A delivery robot's wheel motor turns on a fixed axle, which lies in a slot open at the bottom of a carrier. This part closes the slot and clamps the axle. 400 are needed a year.

Datum: the middle of the axle's lower flat, under the carrier.

- The axle is 16 mm thick with flats 14 apart, above and below, each about 7.7 wide. It lies in the carrier over 32 mm of its length.
- The carrier's lower face lies 0.3 mm above the flat, so that the clamping force goes to the axle.
- The carrier has four M5 threads, 12 deep, at ±8 mm along the axle and ±14 across it.
- The motor reacts with up to 16 N m about the axle, in both directions.
- As the wheel sinks, the part dips into a tray's opening, which is 58 mm long across the axle and centred under the datum. Along the axle it reaches 22 mm inward from the datum, and it is open toward the wheel. The tray's upper face lies 20.5 mm below the datum. The carrier swings down by up to 5° about an axis 90 mm ahead of the datum and 78 above it, so the part also moves forward. Nothing may catch there.
- Indoors, close to the floor.

The cap must press the axle hard enough that 16 N m can't rock it on its flats. Over a flat 7.7 mm wide that takes 16 / 0.0077 = 2.1 kN. Four M5 screws at a modest 3 kN each give 12 kN.

That force bends the cap between screws 28 mm apart: 12,000 × 28 / 4 = 84,000 N mm. A section of 32 x 12 mm has 768 mm³, so the stress is 109 MPa, well below the yield of 6061-T6. At that thickness the cap bends by only a few hundredths, and the 0.3 mm gap to the carrier stays open.

It is 32 long, like the axle's seat, and 50 across, which at rest leaves 4 mm at each end of the tray's opening and 6 at its inner side. With the wheel fully down, the underside has swung 8 mm forward. Its front edge is then 4 mm past the opening's end, but passes about 3 mm above the tray; its rear edge dips in by 1 mm, with 12 mm of room behind it. Countersunk screws keep the underside flush. The corners have a radius of 3. A plain block milled in two set-ups suits 400 a year; indoors the aluminium stays bare.

The part in FreeCAD (millimetres):

```python
"""Axle cap, drawn upside down: z = 0 is the face on the axle's flat, and z points down, toward the screws' heads. x runs along the axle."""

import FreeCAD as App
import Part
from FreeCAD import Vector

CARRIER_T = 32
CAP = (CARRIER_T, 50, 12)
CAP_SCREWS = (16, 28)
CLEAR = {3: 3.4, 4: 4.5, 5: 5.5, 6: 6.6, 10: 10.5, 12: 13}
SUNK_HEAD = 11.2
SIDES = (-1, 1)


def grid(across, along, x=0, y=0):
    """The corners of a rectangle about x, y; two points if one side is 0."""
    return sorted({(x + i * across / 2, y + k * along / 2) for i in SIDES for k in SIDES})


cap = Part.makeBox(*CAP, Vector(-CAP[0] / 2, -CAP[1] / 2, 0))
cap = cap.makeFillet(3, [e for e in cap.Edges if abs(e.BoundBox.ZLength - CAP[2]) < 0.01])

sink = SUNK_HEAD / 2  # a 90 degree cone is as deep as its radius
for x, y in grid(*CAP_SCREWS):
    cap = cap.cut(Part.makeCylinder(CLEAR[5] / 2, CAP[2], Vector(x, y, 0)))
    cap = cap.cut(Part.makeCone(0, sink, sink, Vector(x, y, CAP[2] - sink)))

result = cap
Part.show(result)
```
